Grip for the driven wheels of a 10 kg robotic mower on grass, 40,000 a year.

- Wheel: polypropylene, rim 189 mm across and 34 mm wide. Round its middle runs a rib 3 mm wide and 2 mm high, with twelve notches, each 12 mm long and 1.8 mm deep.
- The axle is 106 mm above the ground.
- Must not stand out past the rim's side faces.
- Torque: up to 7 N m, both ways, with frequent turns on the spot.
- Slopes of 30 %, wet grass, stones, paving at the dock; sun, 5 to 40 °C.
- It must never creep or peel on the rim.
- The plant has no two-colour moulding machine.

Creep on the rim is the first risk, so the tyre is moulded directly over the finished wheel, in a second mould. The material is a TPE, which flows round the rim's rib and fills its notches. The twelve keys so formed take the torque: 7 N m at 96 mm is 73 N, spread over about 12 x 1.8 x 3 = 65 mm², or 1.1 N/mm². The rib itself holds the tyre against side forces in turns. Rib and keys have straight sides and don't keep the tyre's edges from peeling. That takes a bond, so the TPE must be a SEBS grade made to bond to polypropylene; a TPU would not stick to it.

The body is 7.5 mm thick on the rim, up to a radius of 102 mm. Lugs 4 mm high bring it to the 106 mm that the axle's height asks for. There are two rows of 24, staggered by half a pitch, so a lug meets the ground about every 14 mm and the wheel runs more evenly on paving. Each lug narrows from its root to its tip, which stiffens it. The mould parts between the two rows and opens along the axle. In that direction the lugs and the tread are drawn without draft: they need 0.5° toward each side face, about 0.15 mm over each row, before the mould is cut.

The tyre is 33.2 mm wide and stays inside the rim's faces.

CAD program (FreeCAD, mm):

```python
"""Tyre. Moulded over the wheel's rim, with two staggered rows of lugs."""

import FreeCAD as App
import Part
from FreeCAD import Vector

AXLE_Z = 106                        # also the radius of the drive wheels over their lugs
ORIGIN, Z_AXIS = Vector(0, 0, 0), Vector(0, 0, 1)


def turned(profile):
    """Revolves a profile of (radius, z) about the z axis."""
    points = [Vector(r, 0, z) for r, z in profile]
    return Part.Face(Part.makePolygon(points + points[:1])).revolve(ORIGIN, Z_AXIS, 360)


RIM_R, RIM_W, TREAD_R = 94.5, 34, 102
LUGS = 24

mid, face = RIM_W / 2, RIM_W - 0.8
tyre = turned([(RIM_R - 0.3, 0), (TREAD_R - 1, 0), (TREAD_R, 1.5), (TREAD_R, face - 1.5), (TREAD_R - 1, face), (RIM_R - 0.3, face), (RIM_R, mid + 1.5),
               (RIM_R + 2, mid + 1.5), (RIM_R + 2, mid - 1.5), (RIM_R, mid - 1.5)])
tyre = tyre.rotated(ORIGIN, Z_AXIS, 15)                 # puts the seam under a key

key = Part.makeBox(4, 12, 3, Vector(RIM_R + 2.2 - 2, -6, mid - 1.5))    # keys in the rim's notches
additions = [key.rotated(ORIGIN, Z_AXIS, 15 + i * 30) for i in range(12)]

for low, high, phase in ((mid, face - 0.5, 0), (0.5, mid, 180 / LUGS)):
    points = [Vector(x, y, low) for x, y in
              ((TREAD_R - 1.5, -4.2), (AXLE_Z, -1.4), (AXLE_Z, 1.4), (TREAD_R - 1.5, 4.2))]
    lug = Part.Face(Part.makePolygon(points + points[:1])).extrude(Vector(0, 0, high - low))
    additions += [lug.rotated(ORIGIN, Z_AXIS, phase + i * 360 / LUGS) for i in range(LUGS)]

result = tyre.multiFuse(additions).removeSplitter()
Part.show(result)
```
